Two wooden display dummies hang beside an aircraft's body on the ends of a fixed cross pin, put on and taken off by hand with one spanner. Each dummy is a solid beech body 100 mm in diameter, about 1.5 kg, with a flat 44 mm long cut 45 mm above its axis for the hanger you are to design. Sheet fins at its tail reach 64 mm to each side of the axis.

The pin is 20 mm thick and ends in a shoulder with an M12 stud 20 mm long; a lock nut 14.4 mm high goes on it. Taking the shoulder as datum, the body's side is 45 mm inboard at its widest, and curves in toward the belly from 105 mm above the pin's axis down; the dummy must clear it. They are shown standing still, outdoors. 2,400 a year.

An angle of 2 mm DC01 steel does this: one leg on the dummy's flat, the other upright between the pin's shoulder and the nut. It is laser-cut, folded once and painted against rust. With 2 mm of steel and 14.4 mm of nut, 16.4 of the stud's 20 mm are used.

The upright's middle stands 11 mm to the side of the dummy's axis. That puts the axis 12 mm outboard of the shoulder, so a radius of 50 mm clears the body by 7 mm. It also lets the two wood screws sit over the axis, with their heads clear of the bend. The tail fins reach 7 mm past the line of the body's side, but they lie under the belly's curve and clear it by 25 mm with the dummy level.

The 12.5 mm eye is 27 mm above the flat, which leaves room for the nut and spanner over the foot. The foot is 40 mm long, within the 44 mm flat, and its two 4.5 mm holes are 22 mm apart. The upright narrows to 26 mm at the top, as the load is only 15 N.

The model, in CadQuery:

```python
"""Hanger, in the dummy's axes: y aft from its nose, z up from its axis. The pin's shoulder bears on the face at x = 12, and outboard is -x."""

import cadquery as cq

HEAVY = 2  # sheet thickness
HEAVY_BEND = 2.5
CLEAR = {3: 3.4, 4: 4.5, 5: 5.5, 6: 6.6, 8: 9, 10: 11}
LAUNCH_STUD = 12
HANGER_Y = 190
HANGER_DROP = 72
DUMMY_FLAT = 45

HANGER_SCREWS = [(0, HANGER_Y + dy) for dy in (-11, 11)]
HANGER_SHIFT = 11  # from the hanger's upright to the dummy's axis

eye, x = HANGER_DROP, HANGER_SHIFT + HEAVY / 2
bend = HEAVY_BEND + HEAVY  # outside radius

outline = (
    cq.Workplane("YZ")
    .polyline([(HANGER_Y + y, z) for y, z in ((-20, 0), (20, 0), (20, eye - 16), (13, eye + 14), (-13, eye + 14), (-20, eye - 16))])
    .close()
    .extrude(30, both=True)
    .edges("|X and >Z")
    .fillet(10)
)
stud_hole = cq.Workplane("YZ").center(HANGER_Y, eye).circle((LAUNCH_STUD + 0.5) / 2).extrude(20)
screw_holes = (
    cq.Workplane("XY")
    .workplane(offset=DUMMY_FLAT - 1)
    .pushPoints(HANGER_SCREWS)
    .circle(CLEAR[4] / 2)
    .extrude(HEAVY + 2)
)

hanger = (
    cq.Workplane("XZ", origin=(0, HANGER_Y + 20, 0))
    .moveTo(-10, DUMMY_FLAT)
    .lineTo(x - bend, DUMMY_FLAT)
    .tangentArcPoint((x, DUMMY_FLAT + bend), relative=False)
    .lineTo(x, eye + 15)
    .lineTo(x - HEAVY, eye + 15)
    .lineTo(x - HEAVY, DUMMY_FLAT + bend)
    .tangentArcPoint((x - bend, DUMMY_FLAT + HEAVY), relative=False)
    .lineTo(-10, DUMMY_FLAT + HEAVY)
    .close()
    .extrude(40)
    .intersect(outline)
    .cut(stud_hole)
    .cut(screw_holes)
)

result = hanger
```
